A control cabinet that also carries the end of a bottle conveyor needs its floor, rear wall and roof, 12 sets a year, closed to IP54 against splashes. With x from the middle, depth from the front face and height from the floor, the front and ends are one folded 2 mm sheet, 1,296 mm wide inside and 156 mm deep, with an opening from x = -590 to 310; the conveyor rests at height 812 on two bars 40 mm wide and 99 mm from front to rear, centred 78 mm deep at x = -192 and 274, with M5 screws and 300 N each. Inside, 30 kg of control gear hangs on the rear wall, the cabinet is anchored to the concrete, and cables leave to the rear at height 70 through 20 mm glands at x = -160, -104, 120 and 170 and 12 mm glands at x = 215 and 255.

Every seam is a place for water to enter, so floor, rear wall and roof are one sheet with two bends. Only its edges are welded to the front and ends. Left open, the two screw holes in the roof and the two anchor holes in the floor would let water in above and below the control gear, and the cabinet would miss IP54. So neutral-cure silicone, which doesn't attack the steel, goes under the bars round the M5 screws, under the screws' heads, and round the anchors under their washers. It is put on as the cabinet and the conveyor are set up, and renewed whenever these screws or anchors are undone. The blank is about 1,120 × 1,296 mm of 2 mm DC01, laser-cut and folded, then painted, which costs less than stainless.

Thin sheet can carry the conveyor because the bars cover about two thirds of the roof's depth: about 27 mm of free sheet remains between each bar and the walls, so the load goes down through them.

Two 11 mm holes in the floor take M10 anchors at x = -540 and 260. Both lie behind the front opening, where a tool reaches them. The gland holes are cut flat, before folding. They are 20.5 and 12.5 mm wide: at 20 and 12 mm, the size of the glands' own threads, they would leave no play, and paint would make them tighter still. The front corners of floor and roof are cut off by 3 mm to clear the bends inside the front sheet.

CAD program (CadQuery, mm):

```python
"""Cabinet back. X runs from the middle and Z from the floor; Y is the depth from the front face plus 590."""

import cadquery as cq

CLEAR = {3: 3.4, 4: 4.5, 5: 5.5, 6: 6.6, 8: 9, 10: 11, 12: 13.5, 16: 17.5}  # clearance holes
LINE_Y = 668  # the conveyor's centre line
SIDE_Z = (818, 929)
TIE = (40, 6)
TIES = 10
TIE_PITCH = 466
TIE_SHIFT = 110
BED_ENDS = (-535, 4125)
CABINET_W = 1300
CABINET_Y = (590, 746)
CABINET_T = 2
WINDOW = (900, 660)
WINDOW_X = -140
BACK_GLAND_Z = 70
GLAND_PLAY = 0.5  # a gland's hole over its thread, which leaves room for paint
# thread, and place: x in the back
BACK_GLANDS = {"mains": (20, -160), "panel": (20, -104), "conveyor motor": (20, 120), "monoblock feed": (20, 170), "monoblock signals": (12, 215), "monoblock stops": (12, 255)}


def span(width, middle=0):
    return middle - width / 2, middle + width / 2


def spaced(count, pitch, middle=0):
    return [middle + (k - (count - 1) / 2) * pitch for k in range(count)]


LOWER_TIE_XS = spaced(TIES, TIE_PITCH, sum(BED_ENDS) / 2 + TIE_SHIFT)
STAND_XS = LOWER_TIE_XS[:2]
LOWER_TIE_Z = SIDE_Z[0] - TIE[1]
CABINET_H = LOWER_TIE_Z


def make_cabinet_back():
    """Floor, back and roof, with holes for two floor anchors, the conveyor's screws and the glands."""
    x, front, rear = CABINET_W / 2 - CABINET_T, CABINET_Y[0] + CABINET_T, CABINET_Y[1]
    inside = (
        cq.Workplane("XY", origin=(0, front, CABINET_T))
        .box(2 * x, rear - front - CABINET_T, CABINET_H - 2 * CABINET_T, centered=(True, False, False))
        .edges("|X and >Y").fillet(CABINET_T)
    )
    back = (
        cq.Workplane("XY", origin=(0, front, 0))
        .box(2 * x, rear - front, CABINET_H, centered=(True, False, False))
        .edges("|X and >Y").fillet(2 * CABINET_T)
        .cut(inside)
        .edges("|Z and <Y").chamfer(3)
    )
    anchors = (
        cq.Workplane("XY")
        .pushPoints([(px, LINE_Y - 30) for px in span(WINDOW[0] - 100, WINDOW_X)])
        .circle(CLEAR[10] / 2).extrude(CABINET_T)
    )
    screws = (
        cq.Workplane("XY", origin=(0, 0, CABINET_H))
        .pushPoints([(px, LINE_Y) for px in STAND_XS])
        .circle(CLEAR[5] / 2).extrude(-CABINET_T)
    )
    back = back.cut(anchors).cut(screws)  # closed with sealant as the cabinet is set up
    for d, px in BACK_GLANDS.values():
        gland = cq.Workplane("XZ", origin=(px, rear, BACK_GLAND_Z)).circle((d + GLAND_PLAY) / 2).extrude(CABINET_T)
        back = back.cut(gland)
    return back


result = make_cabinet_back()
```
